This part closes the top of a gas-piloted valve for clean water or nitrogen, holds its closing spring and limits its lift. Heights count from the top of the cylinder block below, which is 48 mm square with a 40 mm bore and four M4 screws at 36 × 36 mm. With the valve shut, the piston's crown lies 6 mm down in the bore; it may rise 2 mm. The spring, 22 mm outside, stands on the crown and must then be 20 mm long. It pushes with up to 171 N, and the piston rises with up to 283 N. The room above the piston must breathe. Peroxide wipes and drips can reach the part. A machine has four valves, so 800 a year.

One milled block of PVDF does all three jobs; it resists peroxide and needs no mould. It matches the cylinder, 48 mm square with 5 mm corners, and has four 4.5 mm holes for the long screws that clamp the whole valve.

A 39.9 mm spigot reaches 4 mm down into the bore. It centres the cap, and its end face is the stop: the crown starts 6 mm down, so the lift is 2 mm. The face is a broad ring of 835 mm², on which even 283 N is only 0.3 MPa.

The spring has to end 20 mm above the shut crown, which is 14 mm above the cylinder. A 23 mm pocket goes up to that height and guides the spring with 0.5 mm all round. At 17 mm the block leaves a 3 mm roof, sheared by 171 / (π × 23 × 3) = 0.8 MPa. A 2 mm hole through the roof lets air in and out as the piston moves.

The part in OpenSCAD (millimetres):

```openscad
// Valve cap. Seats the spring, and stops the piston after its lift.

$fn = 96;

CLEAR = 4.5;  // M4
VALVE = 48;
VALVE_SCREW_PITCH = 36;
VALVE_LIFT = 2;
BARREL_H = 28;
PISTON_BORE = 40;
PISTON_SPAN = [15, 22];
CAP_H = 17;
CAP_VENT = 2;
SPRING_D = 22;
SPRING_L = 20;

eps = 0.01;

stop = PISTON_SPAN[1] + VALVE_LIFT - BARREL_H;
seat = PISTON_SPAN[1] + SPRING_L - BARREL_H;

module rounded_square(size, r) {
    offset(r = r) square(size - 2 * r, center = true);
}

module actuator_block(height) {
    linear_extrude(height)
        difference() {
            rounded_square(VALVE, 5);
            for (x = [-1, 1], y = [-1, 1])
                translate([x, y] * VALVE_SCREW_PITCH / 2)
                    circle(d = CLEAR);
        }
}

difference() {
    union() {
        actuator_block(CAP_H);
        translate([0, 0, stop])
            cylinder(r = PISTON_BORE / 2 - 0.05, h = -stop + eps);
    }
    translate([0, 0, stop - eps])
        cylinder(d = SPRING_D + 1, h = seat - stop + eps);
    translate([0, 0, stop - eps])
        cylinder(d = CAP_VENT, h = CAP_H - stop + 2 * eps);
}
```
